A steel dust band 18 mm wide runs along a pneumatic cylinder, and at each end this part must hold it by two 3 × 14 mm spring pins, 10 mm apart across the band, and move 2.5 mm either way along it to set the tension. It slides on the end cap's top face, our datum, across a notch 19.3 mm wide in which a second band lies 4.5 mm down, and an M4 × 20 screw with a 7 mm head, 6 mm above the datum, passes between the pins into a fixed anchor 8 mm beyond their centres. The cover leaves 7.7 mm on the other side of the pins, 24 mm of width and 12 mm of height, and an arch 9 mm wide through its wall there lets the screw's 4 mm high head pass; a band left taut at 70 °C pulls with about 310 N, the halls are dusty, and 2,000 are needed a year.

This is a small sliding block with three holes, so it is sawn from 10 mm square 6061-T6 bar, drilled and anodised. No face needs milling.

- **Length across the band, 23 mm:** it bridges the 19.3 mm notch and rests on 1.85 mm of cap at each side.
- **Height, 10 mm:** the screw's head reaches from 2.5 to 9.5 mm above the cap, so it bears fully on the block. The 14 mm pins end flush on top and stand out 4 mm below, enough to hook the band and still 0.5 mm clear of the band beneath.
- **Depth along the band, 10 mm:** this leaves 3 mm to the anchor, for the 2.5 mm of adjustment.
- **Screw hole, 4.2 mm:** it runs between the two 3 mm pin holes and leaves 1.4 mm of metal to each. A looser hole would thin that.

The screw's thread is in the anchor, so tightening it draws the block outward and the band taut. Half a turn back gives 0.35 mm of slack for the heat. The screw is then no longer tight, so it needs thread lock to stay there.

The part in build123d (millimetres):

```python
"""Band tensioner. Slides on the cap, with the outer band hooked on its two pins. The draw screw pulls it toward the anchor
until the band lies flat, and is then eased half a turn, as the barrel outgrows the band when hot."""

from collections import namedtuple
from math import radians, tan
from build123d import *

SIDE = 83
ARCH_Z = 89
M4_CLOSE = 4.2
TENSIONER_BAR = 10
TENSIONER_W = 23
HOOK_Y = 5
HOOK_D = 3
Drilling = namedtuple("Drilling", "name d depth size length pitch seat seat_depth chamfer", defaults=[0] * 6)
POINT = tan(radians(20)) / 2  # height of a drill's point, by its diameter
BOTH = (1, -1)
UP = (0, 0, 1)
ON_BASE = (Align.CENTER, Align.CENTER, Align.MIN)
TENSIONER_HOLES = [
    (Drilling("screw hole", M4_CLOSE, TENSIONER_BAR + 2), (-TENSIONER_BAR / 2, 0, ARCH_Z - SIDE), (1, 0, 0)),
    *[(Drilling("pin holes", HOOK_D, TENSIONER_BAR + 2), (0, s * HOOK_Y, 0), UP) for s in BOTH],
]


def drill(holes):
    """Cuts the holes into the part that is being built."""
    for hole, mouth, way in holes:
        face = Plane(mouth, z_dir=way)
        with Locations(face):
            for d, depth in ((hole.d, hole.depth), (hole.size, hole.length), (hole.seat, hole.seat_depth)):
                if d:
                    Cylinder(d / 2, depth, align=ON_BASE, mode=Mode.SUBTRACT)
            if hole.chamfer:
                rim = hole.size / 2 + hole.chamfer
                Cone(rim, 0, rim, align=ON_BASE, mode=Mode.SUBTRACT)
        with Locations(face.offset(hole.depth)):
            Cone(hole.d / 2, 0, hole.d * POINT, align=ON_BASE, mode=Mode.SUBTRACT)


with BuildPart() as tensioner:
    Box(TENSIONER_BAR, TENSIONER_W, TENSIONER_BAR, align=ON_BASE)
    drill(TENSIONER_HOLES)

result = tensioner.part
```
